When a user unscrews the capillary connection of our DNA analyser, polymer drips from it. A loose plastic tray catches the drops 82 mm below, and it needs something to stand on.

The tray's base is 40.5 mm square. Its centre stands 54 mm in front of a vertical steel bulkhead. From the tray's underside as datum, the bulkhead offers two M4 threads 16 mm lower, 12 mm to either side of the tray's centre line. Other units stand 33 mm to the right and 37 mm to the left of that line. The bulkhead ends 26 mm below the datum, at an opening through which the analyser's sample tray moves. The tray is lifted out by hand for washing, and the screws must be reachable from the front.

The full tray weighs next to nothing, but someone wiping the bay may press 30 N on the front edge. Expect water and polymer on the surface. Yearly need: 500.

The tray needs a flat seat standing out from the bulkhead, so one piece of sheet with one bend is enough. It is laser-cut from 2.28 mm DC01 steel, folded, and powder-coated because it gets wet.

The seat is 78 mm deep and 44 mm wide. That carries the whole 40.5 mm base, with nearly 4 mm to spare in front, and stays clear of the units on both sides. The 23 mm flange folds down, so nothing rises behind the tray, and its two screws are reached from the front, under the shelf.

A 30 N press on the front edge bends the flange most at its screw holes, where 35 mm of width is left: 30 x 78 / (35 x 2.28² / 6) = 77 MPa. DC01 may yield from 140 MPa.

Square front corners and sharp cut edges could cut hands, just where these wipe the bay and lift out the tray. So the two front corners are rounded to 3 mm, which still carries the whole base, and the cut edges round the sheet are broken by 0.3 mm on both sides ahead of coating.

CAD program (build123d, mm):

```python
"""Drip shelf."""

from itertools import pairwise
from math import dist, radians, tan
from build123d import *

X, Y, Z = Vector(1, 0, 0), Vector(0, 1, 0), Vector(0, 0, 1)
CUT = Mode.SUBTRACT
SIDES = LEFT, RIGHT = 1, -1


def facing(way, *points):
    """Places at these points, with z pointing that way."""
    return [Plane(point, z_dir=way).location for point in points]


def on(frame, places):
    return [frame * place for place in places]


def span(size, middle=0):
    return middle - size / 2, middle + size / 2


def grid(dx, dy, z=0, x=0):
    return [Pos(u, v, z) for u in span(dx, x) for v in span(dy)]


SKIN, LINER, BACK, FRAME, HEAT_PLATE, HEAVY = 1.21, 1.52, 1.9, 2.28, 3.04, 4.76
FACED, FILM, WASHER = HEAVY - 0.4, 0.38, 1  # the flange of an axis's bed, milled square after folding; the heat plate's facing
OVEN_WALL = 3
CABINET = Location()
WIDTH = 740
DEPTH = 380
SKIRT = 60
GAP = 3
HALF = WIDTH / 2
INSIDE_BACK = DEPTH - SKIN - BACK
BAY_Y = (-302, 165)
WELL_LEFT = 34
BULKHEAD = 140
BEHIND = BULKHEAD + FRAME
STAY_X, STAY_Y, WELL_LEG = -122, span(670), Pos(-90, -134, SKIRT)
HINGE_Z, HINGE_IN, LEAF = (440, 718), 14.5, GAP / 2 + SKIN
HINGES = [Pos(-GAP / 2, s * HALF, z) * Rot(90 - 90 * s, 0, 0) for s in SIDES for z in HINGE_Z]
KEY_Z = 151
PANEL_BOARD = Plane((STAY_X + 1.6, 252.5, KEY_Z), -Y, -X).location
PANEL_BOARD_HOLES = grid(67, 38)
SCREW_Z = 30
AXIS_HEIGHT = 52.5
MOTOR_HOLES = 31
CARRIAGE, CARRIAGE_HOLES, STOP_PIN, GUIDE_TOP = 44, 34, 70, HEAVY + 14
RAIL_PITCH = 40
HOLDER = 15
STATIONS, SPARE = 92, 2  # the sample tray's axes run on past its working places, which are taught
HEADROOM = 0.3

class Drive:
    def __init__(self, name, frame, travel, start, lead):
        self.name, self.frame, self.travel, self.start, self.lead = name, frame, travel, start, lead

DRIVES = REACH, CROSS, LIFT, PUMP = (
    Drive("Reach", Pos(98, -122, SKIRT), 186 + 2 * SPARE, 186 + SPARE, 8),
    Drive("Cross", Plane((321, -205, SKIRT + AXIS_HEIGHT), Y, Z).location, STATIONS + 2 * SPARE, SPARE, 8),
    Drive("Lift", Plane((321 + SCREW_Z, -168, SKIRT + 2 * AXIS_HEIGHT + FACED + STOP_PIN + 37), -Z, -X).location, 37, HEADROOM, 2),
    Drive("Pump", Plane((BULKHEAD, 61, 541), -Z, -X).location, 8, 0, 2))
CARRIAGES = [d.frame * Pos(STOP_PIN / 2 + d.start, 0) for d in DRIVES]
MOTORS = [d.frame * Plane((-FACED, 0, SCREW_Z), Y, X).location for d in DRIVES]
LEAD_NUTS = [c * Plane((CARRIAGE / 2, 0, SCREW_Z), Y, X).location for c in CARRIAGES]
SENSOR_X, SENSOR_Y = 30, -25.5
HOME_SENSORS = [d.frame * (Pos(d.travel + STOP_PIN - SENSOR_X, SENSOR_Y, HEAVY) * Rot(0, 0, 180) if d is LIFT else Pos(SENSOR_X, SENSOR_Y, HEAVY)) for d in DRIVES]
ARRAY_X = 80
TRAY, TRAY_FLOOR = Pos(ARRAY_X, -168, 275), 3
STACK_X = 83
BLOCK, LOWER, BLOCK_DEPTH = Pos(ARRAY_X, PUMP.frame.position.Y, 455), Pos(ARRAY_X, 84, 322), 32
ARRAY_Z = -21
GLAND = 2.5
MOUNTING_PINS = on(BLOCK, facing(-X, (16, 19, -27), (16, -19, -9)))
BOTTLE = Pos(55, 146, 284) * Rot(20, 0, 0)
PUMP_COVER, KNOB_SHELF = Pos(BULKHEAD, 73, 456), Pos(86, 13, 352)
OVEN_FLOOR = 104
OVEN_HINGES = [Pos(56, -276, 711), Pos(56, -276, 374) * Rot(180, 0, 0)]
HEAT_FACE = OVEN_FLOOR - HEAT_PLATE
PELTIER = Plane((OVEN_FLOOR, -172, 600), Y, X).location
SPACER = 28
SINK_HEIGHT = 36
BLOWERS = [Plane((HEAT_FACE, y, z), Y, -X).location for y, z in ((-75, 675), (-222, 392))]
HEADER = TRAY * Pos(0, STATIONS / 2, 60)
STRIPPER_RODS = [Pos(15, y) for y in span(61)]
STRIPPER_Z = (-13.5, -7.5)
CELL = Pos(ARRAY_X, -46, BLOCK.position.Z + ARRAY_Z)
BASE_THICKNESS = 12.7
BEAM_Z = 65
LASER_Z = 105
BEAM_X = 125
POST = 12.7
TOWER_X, TOWER_WIDTH = (BEHIND + BASE_THICKNESS - ARRAY_X, 141), 32
MIRRORS = [Plane(at, looks, out).location for at, looks, out in (
    ((0, 0, BEAM_Z), X, Z), ((0, 0, -BEAM_Z), X, -Z), ((BEAM_X, 0, LASER_Z), Y, Z), ((BEAM_X, 0, -BEAM_Z), -X, -Z))]
DIFFRACTION = 20
CAMERA_SIZE = 50
LASER_FEET = (80, 330)
CAMERA = Pos(TOWER_X[1], 0) * Rot(0, 0, -DIFFRACTION)
SHIELD_Y = (26, 50)
LENS_SLIDES = [Pos(0, 0, s * 48.5) for s in SIDES]
LENS_SCREW = Plane((-5, 9, 0), z_dir=-X).location
CONTROLLER = Plane((BULKHEAD + 10, 225, 725), Y, X).location
CONTROLLER_HOLES = grid(210, 120) + grid(70, 120)
MAINS_WALL, MAINS_ROOF, SUPPLY_X, SUPPLY_RAIL = WELL_LEFT - 0.5, 256, 262, 12.7  # all mains parts stand off the floor, in a compartment of their own
SUPPLIES = {"Laser supply": (Pos(SUPPLY_X, 255, SKIRT + SUPPLY_RAIL), (160, 150, 110)), "Power supply": (Pos(SUPPLY_X, 105, SKIRT + SUPPLY_RAIL), (160, 100, 50))}
NETWORK = Plane((INSIDE_BACK - 0.5, -290, SKIRT + 30), Y, X).location
UNITS = {"Computer": (Pos(NETWORK.position.X - 35, NETWORK.position.Y, SKIRT) * Rot(0, 0, 90), (90, 70, 45)),
         "HV supply": (Plane((BEHIND, -295, 485), Z, X).location, (120, 70, 35)), "Mains relay": (Plane((BEHIND, 180, 215), Y, X).location, (50, 34, 48))}
INLET, BREAKER = (Plane((DEPTH - SKIN, y, 230), Y, X).location for y in (300, 230))
EXHAUST = Plane((INSIDE_BACK, 160, CELL.position.Z + LASER_Z), Y, -X).location
SUPPLY_FAN = Plane((INSIDE_BACK, 265, 140), Y, -X).location
FAN_HOLES = 105
GUARD = 1.6
EARTHS, BONDS = (Pos(345, 342, SKIRT), Pos(300, 44.5, SKIRT)), 8  # for the inlet alone, and for the bonding leads


def rail_holes(drive):
    length = drive.travel + STOP_PIN
    return on(Pos(length / 2, 0, HEAVY + 4), GridLocations(RAIL_PITCH, 0, (length + 15) // RAIL_PITCH, 1).local_locations)


CAP, BUTTON, SUNK, SET, HEX, TAPPING = "ISO4762 M", "ISO7380 M", "ISO10642 M", "ISO4026 M", "ISO4017 M", "TAPPING "
SCREWS = {  # kind, diameter, length, and the places under the heads; those of the axes, fans and optics get thread locker
    "Frame screw": (BUTTON, 4, 10, [Pos(20, s * y, SKIRT + HEAVY) for s in SIDES for y in (332, 347)]),
    "Bulkhead screw": (BUTTON, 4, 8, [Pos(158, y, SKIRT + FRAME) for y in (-322, 60, 190, 320)]),
    "Back screw": (BUTTON, 4, 8, facing(X, *[(DEPTH - SKIN, y, 42) for y in (-220, 0, 220)])),
    "Stay screw": (BUTTON, 4, 10, [Pos(STAY_X + x, y, SKIRT + HEAVY) for y in STAY_Y for x in (18, 38)]),
    "Leg screw": (BUTTON, 4, 8, [WELL_LEG * Pos(16, y, FRAME) for y in span(22)]),
    "Partition screw": (BUTTON, 4, 8, [Pos(x, MAINS_WALL - 16, SKIRT + FRAME) for x in (190, 340)]),
    "Roof screw": (BUTTON, 4, 8, facing(X, *[(BEHIND + FRAME, y, MAINS_ROOF + 15) for y in (215, 320)])),
    "Side screw": (BUTTON, 4, 6, facing(-X, *[(0, y, z) for y in span(712) for z in (327, 760)])),
    "Top screw": (BUTTON, 4, 6, facing(-X, *[(0, y, 789) for y in span(486)])),
    "Rear screw": (BUTTON, 4, 6, facing(X, *[(DEPTH, s * y, z) for s in SIDES for y, z in ((356, 120), (356, 720), (243, 789))])),
    "Cover screw": (BUTTON, 4, 6, facing(-X, *[(0, y, z) for y in span(670) for z in (327, 760)])),
    "Cover foot screw": (BUTTON, 4, 6, facing(-X, *[(BULKHEAD - SKIN, y, z) for y in (BAY_Y[0] - 13, BAY_Y[1] + 13) for z in (300, 645)])),
    "Well screw": (BUTTON, 4, 6, facing(-X, *[(BULKHEAD - LINER, y, 242) for y in (-318, 70, 280)])),
    "Panel screw": (TAPPING, 4.2, 16, facing(X, *[(STAY_X + HEAVY, y, z) for y in STAY_Y for z in (100, 190)])),
    "Panel board screw": (TAPPING, 2.9, 9.5, on(PANEL_BOARD * Rot(180, 0, 0), PANEL_BOARD_HOLES)),
    "Jamb screw": (SUNK, 4, 8, [p for h in HINGES for p in on(h, facing(-X, *[(0.2, -HINGE_IN, z) for z in span(46)]))]),
    "Leaf screw": (SUNK, 4, 12, [p for h in HINGES for p in on(h, facing(X, *[(-0.2, -HINGE_IN, z) for z in span(46)]))]),
    "Hinge block screw": (TAPPING, 4.2, 25, [p for h in HINGES for p in on(h, facing(X, *[(-LEAF - 6, y, z) for y in span(16, -20.5) for z in span(84)]))]),
    "Rail screw": (CAP, 4, 8, [p for d in DRIVES for p in on(d.frame, rail_holes(d))]),
    "Carriage screw": (CAP, 3, 8, [p for c in CARRIAGES for p in on(c, grid(15, 28, GUIDE_TOP + 4.5))]),
    "Nut screw": (CAP, 3, 8, [n * Pos(x, 0, 3.5) for n in LEAD_NUTS for x in span(16)]),
    "Motor screw": (HEX, 3, 8, [p for m in MOTORS for p in on(m, grid(MOTOR_HOLES, MOTOR_HOLES, FACED))]),
    "Sensor screw": (CAP, 3, 10, [s * Pos(0, 0, 6) for s in HOME_SENSORS]),
    "Reach bed screw": (BUTTON, 4, 10, on(REACH.frame, grid(220, CARRIAGE_HOLES, HEAVY, 130))),
    "Cross bed screw": (BUTTON, 4, 12, on(CARRIAGES[0], grid(CARRIAGE_HOLES, CARRIAGE_HOLES, AXIS_HEIGHT + HEAVY))),
    "Lift bed screw": (BUTTON, 4, 12, on(CARRIAGES[1], grid(CARRIAGE_HOLES, CARRIAGE_HOLES, AXIS_HEIGHT + FACED))),
    "Pump bed screw": (BUTTON, 4, 16, on(PUMP.frame, grid(62, CARRIAGE_HOLES, HEAVY, 39))),
    "Arm screw": (BUTTON, 4, 12, on(CARRIAGES[2], grid(CARRIAGE_HOLES, CARRIAGE_HOLES, AXIS_HEIGHT + FACED + WASHER))),
    "Holder screw": (BUTTON, 4, 20, on(CARRIAGES[3], grid(CARRIAGE_HOLES, CARRIAGE_HOLES, AXIS_HEIGHT + HOLDER))),
    "Tray screw": (BUTTON, 4, 8, on(TRAY, grid(64, 36, TRAY_FLOOR, STACK_X))),
    "Gland screw": (CAP, 4, 16, on(BLOCK, grid(17, 17, GLAND))),
    "Pump block screw": (CAP, 4, 40, [p * Pos(0, 0, BLOCK_DEPTH + WASHER) for p in MOUNTING_PINS]),
    "Lower block screw": (CAP, 4, 40, on(LOWER, facing(-X, *[(-BLOCK_DEPTH / 2 - WASHER, y, 6) for y in span(39)]))),
    "Valve mount screw": (BUTTON, 4, 12, on(LOWER, facing(X, *[(BEHIND + FRAME - ARRAY_X, y, 4) for y in span(44)]))),
    "Bottle holder screw": (BUTTON, 4, 12, on(BOTTLE, facing(X, *[(BEHIND - BOTTLE.position.X, y, 5) for y in span(16)]))),
    "Pump cover screw": (BUTTON, 4, 12, on(PUMP_COVER, facing(-X, *[(-2.5, y, z) for y in span(114) for z in (12, 122)]))),
    "Shelf screw": (BUTTON, 4, 8, on(KNOB_SHELF, facing(-X, *[(54 - FRAME, y, -16) for y in span(24)]))),
    "Oven screw": (BUTTON, 4, 8, facing(-X, *[(BULKHEAD - OVEN_WALL, y, z) for y, z in ((-40, 768), (-250, 768), (-293, 400), (6, 660))])),
    "Oven hinge screw": (BUTTON, 4, 10, [p for h in OVEN_HINGES for p in on(h, facing(X, (19, 0, 10), (19, 0, 26)))]),
    "Heat plate screw": (TAPPING, 4.2, 13, facing(-X, *[(HEAT_FACE, y, z) for y, z in ((-105, 480), (-235, 480), (-170, 712))])),
    "Spacer screw": (BUTTON, 4, 10, [PELTIER * Rot(180, 0, 0) * Pos(x, 0, HEAT_PLATE - FILM) for x in span(24)]),
    "Sink screw": (CAP, 4, 40, on(PELTIER * Rot(180, 0, 0), grid(56, 48, HEAT_PLATE - FILM))),
    "Sink fan screw": (CAP, 4, 35, on(PELTIER, grid(71.5, 71.5, SPACER + 4 + SINK_HEIGHT + 25))),
    "Blower screw": (CAP, 3, 20, [b * Pos(x, 0, z) for b, z in zip(BLOWERS, (17, 15)) for x in span(40)]),
    "Seat screw": (BUTTON, 4, 12, on(HEADER, facing(X, (27, -13, 12), (27, 13, 12)))),
    "Stripper screw": (CAP, 3, 8, [HEADER * at * Pos(0, 0, STRIPPER_Z[0] + 3.2) * Rot(180, 0, 0) for at in STRIPPER_RODS]),
    "Base screw": (BUTTON, 4, 10, facing(-X, *[(BULKHEAD, y, z) for y in (205, 325) for z in (395, 590)])),
    "Tower screw": (CAP, 4, 16, on(CELL, facing(-X, *[(TOWER_X[0] - 8, y, z) for y in span(18) for z in (-35, 95)]))),
    "Detector screw": (CAP, 4, 30, on(CELL, facing(X, *[(TOWER_X[0], y, z) for y in span(42) for z in span(90)]))),
    "Laser screw": (BUTTON, 4, 12, on(CELL, facing(X, *[(TOWER_X[0] + 4, y, z) for y in LASER_FEET for z in span(146, LASER_Z)]))),
    "Shutter screw": (CAP, 4, 16, on(CELL, facing(Y, *[(100, TOWER_WIDTH / 2 + 10, z) for z in span(20, LASER_Z)]))),
    "Bracket screw": (BUTTON, 4, 10, on(CELL, facing(-Y, *[(90, -TOWER_WIDTH / 2 - FRAME, z) for z in span(34)]))),
    "Camera screw": (BUTTON, 4, 8, on(CELL * CAMERA, facing(-Y, *[(x, -CAMERA_SIZE / 2 - FRAME, 0) for x in (60, 95)]))),
    "Optics set screw": (SET, 4, 8, on(CELL, facing(Y, (36, 23, 0)) + [facing(way, (m * Pos(0, 0, 13)).position + way * (POST / 2 + 8))[0] for m, way in zip(MIRRORS, (Y, Y, -Y, -Y))])),
    "Lens screw": (CAP, 3, 20, [CELL * at * LENS_SCREW for at in LENS_SLIDES]),
    "Slide set screw": (SET, 4, 8, [p for at in LENS_SLIDES for p in on(CELL * at, facing(Y, (-2, 23, 0)))]),
    "Shield screw": (CAP, 3, 30, on(CELL, facing(Y, *[(7.5, SHIELD_Y[1] - 3.5, z) for z in span(10)]))),
    "Controller screw": (CAP, 3, 8, on(CONTROLLER * Pos(0, 0, 1.6), CONTROLLER_HOLES)),
    "Supply screw": (BUTTON, 4, 20, [at * Pos(x, 0, 2) for at, size in SUPPLIES.values() for x in span(size[0] + 12)]),
    "Unit screw": (BUTTON, 4, 8, [at * Pos(x, 0, 2) for at, size in UNITS.values() for x in span(size[0] + 12)]),
    "Mains screw": (CAP, 3, 10, [at * Pos(x, 0, 3) for at in (INLET, BREAKER) for x in span(42)]),
    "Exhaust screw": (CAP, 4, 50, on(EXHAUST * Rot(180, 0, 0), grid(FAN_HOLES, FAN_HOLES, BACK + GUARD))),
    "Supply fan screw": (BUTTON, 4, 35, on(SUPPLY_FAN * Rot(180, 0, 0), grid(FAN_HOLES, FAN_HOLES, BACK))),
    "Earth screw": (BUTTON, 4, 6, [EARTHS[0] * Pos(0, 0, 1.5)]),
    "Bonding screw": (BUTTON, 4, 16, [EARTHS[1] * Pos(0, 0, 0.5 + BONDS)]),
}


def outline(points, grow=0):
    """A closed sketch; a third number rounds that corner."""
    with BuildSketch() as sketch:
        Polygon(*[p[:2] for p in points], align=None)
        for radius in {r for p in points for r in p[2:] if r}:
            fillet([v for v in sketch.vertices() for p in points if p[2:] == (radius,) and dist(p[:2], (v.X, v.Y)) < 1e-4], radius)
        if grow:
            offset(amount=grow, kind=Kind.INTERSECTION)
    return sketch.face()


def prism(axis, points, start, end, mode=Mode.ADD, taper=0, grow=0, radii=(0, 0)):
    """Extrudes an outline along x (y, z), y (x, z) or z (x, y); it narrows by the taper on the way, and the radii round its start and its end."""
    plane, way = {"x": (Plane.YZ, X), "y": (Plane.XZ, Y), "z": (Plane.XY, Z)}[axis]
    way, face = way * (1 if end > start else -1), Pos(way * start) * (plane * outline(points, grow))
    body = Solid.extrude(face, way * abs(end - start))
    if taper:
        body = body.draft(body.faces().sort_by(Axis((0, 0, 0), way))[1:-1], Plane(face.center(), z_dir=way), taper)
    for k, radius in zip((0, -1), radii):
        if radius:
            body = body.fillet(radius, body.faces().sort_by(Axis((0, 0, 0), way))[k].edges())
    add(body, mode=mode)


def rounds(places, d, zs, mode=Mode.ADD, taper=0):
    """A cylinder between two heights at each place; with a taper, d is its size at the top."""
    height = abs(zs[1] - zs[0])
    with Locations(*[p * Pos(0, 0, sum(zs) / 2) for p in places]):
        if taper:
            Cone(d / 2 + height * tan(radians(taper)), d / 2, height, mode=mode)
        else:
            Cylinder(d / 2, height, mode=mode)


def holes(places, d, depth):
    rounds(places, d, (-depth, 0), CUT)


def folded(axis, path, start, end, t, radius=0):
    """A bent sheet whose metal lies to the left of the path."""
    points, radius, near, far = [Vector(p) for p in path], radius or t, [], []
    left = [Z.cross(b - a).normalized() for a, b in pairwise(points)]
    for p, m, n in zip(points, [left[0], *left], [*left, left[-1]]):
        q, turn = p + (m + n) * t / (1 + m.dot(n)), round(m.cross(n).Z, 6)
        near.append((p.X, p.Y, turn and radius + t * (turn > 0)))
        far.append((q.X, q.Y, turn and radius + t * (turn < 0)))
    prism(axis, near + far[::-1], start, end)


def seats(name, frame=CABINET):
    return on(frame.inverse(), SCREWS[name][3])


def drilled(*names, frame=CABINET):
    """Clearance holes for these screws."""
    for name in names:
        _, d, length, _ = SCREWS[name]
        holes(seats(name, frame), 4.5 if d > 3 else 3.4, length + 1)


with BuildPart() as p:
    folded("y", [(54, -23), (54, 0), (-24, 0)], *span(44), FRAME)
    fillet(p.edges().filter_by(Axis.Z).group_by(Axis.X)[0], 3)  # the front corners, where hands pass
    cut = p.faces().filter_by(lambda f: f.area < FRAME * f.outer_wire().length / 2)
    chamfer(cut.edges().filter_by(lambda e: e.length > 1.1 * FRAME), 0.3)  # breaks the cut edges on both sides; the screw holes stay square
    drilled("Shelf screw", frame=KNOB_SHELF)

result = p.part
```
